In a pull tester, a plastic nest holds the handle under test. This plate bridges two upright walls and carries the nest.

Origin: plate centre, x along the pull. The walls are 145 mm long and 12 thick, centred on y ±79. Each has M5 threads in its top at x ±24 and a 4 mm pin at x 0, standing 6 mm proud: a round one at y −79, a diamond pin with a 3.96 mm head at y 79.

On the plate sit the nest, with M4 screws at (−50, −52), (12, −29), (22, 22), (56, 22) and 4 mm pins at (−28, −60), (−20, 22), and on top of the nest an end stop, whose M5 screws pass through the nest into the plate at (54.5, −67) and (54.5, −55). The nest covers the wall screws on neither side.

A clamp cylinder 40 mm square, with 4 mm corners, stands on the deck below and rises through at (−33.5, 52) without touching. It presses the handle down with 150 N at (−55, 1); the pull is 200 N, 24 mm above. Ten a year.

The nest must not sink when the clamp closes, or the handle leaves the pull line. A 10 mm aluminium plate, 145 x 170, spans 158 mm between wall centres. The clamp presses near one end, where its cylinder's window leaves a strip only 17.5 mm wide. Even that strip alone would sag no more than F L³ / 48 E I = 0.12 mm under 150 N. It also gives M4 and M5 screws a full thread, so I tap the nest's and stop's holes right through.

The cylinder gets a 43 mm square window, 1.5 mm clear on each side. Its corners are rounded to 5.5 mm, which a cutter can reach and the cylinder's 4 mm corners still clear.

The plate's outline follows the outer faces of the walls. Four counterbored M5 screws hold it down with their heads below the surface. Pins rather than screws set the position: slip-fit holes underneath for those in the walls, and press-fit holes on top for the nest's.

Milled and drilled from the top, then faced and reamed from below, and anodised. The slip-fit hole at y −79 is reamed to 4.02 mm: its round m6 pin measures up to 4.012 mm, and a 4.00 mm hole would be up to 0.012 mm too tight. The one at y 79 stays at 4.00 mm, which clears the diamond pin's head. All four pin holes are plugged during anodising, which would narrow them.

CAD program (build123d, mm):

```python
"""Nest plate. z = 0 is its underside."""

from build123d import *

CLEARANCE = {3: 3.4, 4: 4.5, 5: 5.5, 6: 6.6}
COUNTERBORE = {3: 6.5, 4: 8, 5: 9.5, 6: 11}
LEAD_IN = 0.4
TIGHT = {4: 3.97, 5: 4.97}  # the hole into which an m6 dowel is pressed
DRILL_POINT = 0.3  # height of a 118 degree point, in diameters
RISER_X = 276.5
RISER_Y = -5
RISER_L = 145
RISER_DEPTH = 170
RISER_T = 12
RISER_TOP_SCREWS = (-24, 24)
RISER_WALL_YS = (-(RISER_DEPTH - RISER_T) / 2, (RISER_DEPTH - RISER_T) / 2)
NEST_PLATE_T = 10
NEST_L = 139
NEST_FRONT = -78
NEST_SCREWS = [(-50, -52), (12, -29), (22, 22), (56, 22)]
NEST_DOWELS = [(-28, -60), (-20, 22)]
STOP_BLOCK_SCREWS = [(-15, 11), (-15, 23)]
CLAMP_X = 243
CLAMP_Y = 47
CLAMP_W = 40
UP = (0, 0, 1)
DOWN = (0, 0, -1)
ORIGIN = [(0, 0, 0)]
CUT = Mode.SUBTRACT


def about(size, middle=0):
    return middle - size / 2, middle + size / 2


def on_z(z, points, dx=0, dy=0):
    return [(x + dx, y + dy, z) for x, y in points]


def facing(points, way):
    return [Plane(p, z_dir=way).location for p in points]


def block(xs, ys, zs, mode=Mode.ADD, radius=0, along=Axis.Z):
    """A pad or pocket between limits, with the edges along one axis rounded."""
    (x0, x1), (y0, y1), (z0, z1) = sorted(xs), sorted(ys), sorted(zs)
    solid = Solid.make_box(x1 - x0, y1 - y0, z1 - z0, Plane((x0, y0, z0)))
    add(solid.fillet(radius, solid.edges().filter_by(along)) if radius else solid, mode=mode)


def turned(steps, points=ORIGIN, way=UP, mode=Mode.ADD):
    """A revolved feature through (diameter, distance) steps, from each point along way."""
    outline = [(d / 2, 0, z) for d, z in steps]
    outline += [(0, 0, z) for d, z in (steps[-1], steps[0]) if d]
    solid = Solid.revolve(Face(Wire.make_polygon(outline)), 360, Axis.Z)
    with Locations(*facing(points, way)):
        add(solid, mode=mode)


def drilled(d, depth, points=ORIGIN, way=UP):
    turned([(d, 0), (d, depth)], points, way, CUT)


def counterbored(m, through, points, way, sunk=None):
    sunk = sunk or m + 0.5
    turned([(COUNTERBORE[m], 0), (COUNTERBORE[m], sunk), (CLEARANCE[m], sunk), (CLEARANCE[m], through)], points, way, CUT)


def seat(d, depth, points, way):
    """A bore with a lead-in."""
    turned([(d + 2 * LEAD_IN, 0), (d, LEAD_IN), (d, depth)], points, way, CUT)


def dowelled(d, depth, points, way):
    """A blind reamed dowel hole, its pilot hole a little deeper."""
    pilot = round(d - 0.2, 1)
    turned([(d + 2 * LEAD_IN, 0), (d, LEAD_IN), (d, depth), (pilot, depth), (pilot, depth + 1), (0, depth + 1 + DRILL_POINT * pilot)], points, way, CUT)


NEST_PLATE_SCREWS = [(x, y) for y in RISER_WALL_YS for x in RISER_TOP_SCREWS]
CLAMP_AT = (CLAMP_X - RISER_X, CLAMP_Y - RISER_Y)

with BuildPart() as plate:
    block(about(RISER_L), about(RISER_DEPTH), (0, NEST_PLATE_T))
    block(about(CLAMP_W + 3, CLAMP_AT[0]), about(CLAMP_W + 3, CLAMP_AT[1]), (0, NEST_PLATE_T), CUT, 5.5)
    counterbored(5, NEST_PLATE_T, on_z(NEST_PLATE_T, NEST_PLATE_SCREWS), DOWN)
    drilled(4, NEST_PLATE_T, on_z(0, NEST_SCREWS))  # M4
    drilled(5, NEST_PLATE_T, on_z(0, STOP_BLOCK_SCREWS, NEST_L / 2, NEST_FRONT))  # M5
    seat(TIGHT[4], NEST_PLATE_T, on_z(NEST_PLATE_T, NEST_DOWELS), DOWN)
    dowelled(4.02, 6.5, [(0, RISER_WALL_YS[0], 0)], UP)  # slips over the round m6 pin
    dowelled(4, 6.5, [(0, RISER_WALL_YS[1], 0)], UP)  # clears the diamond pin's head

result = plate.part
```
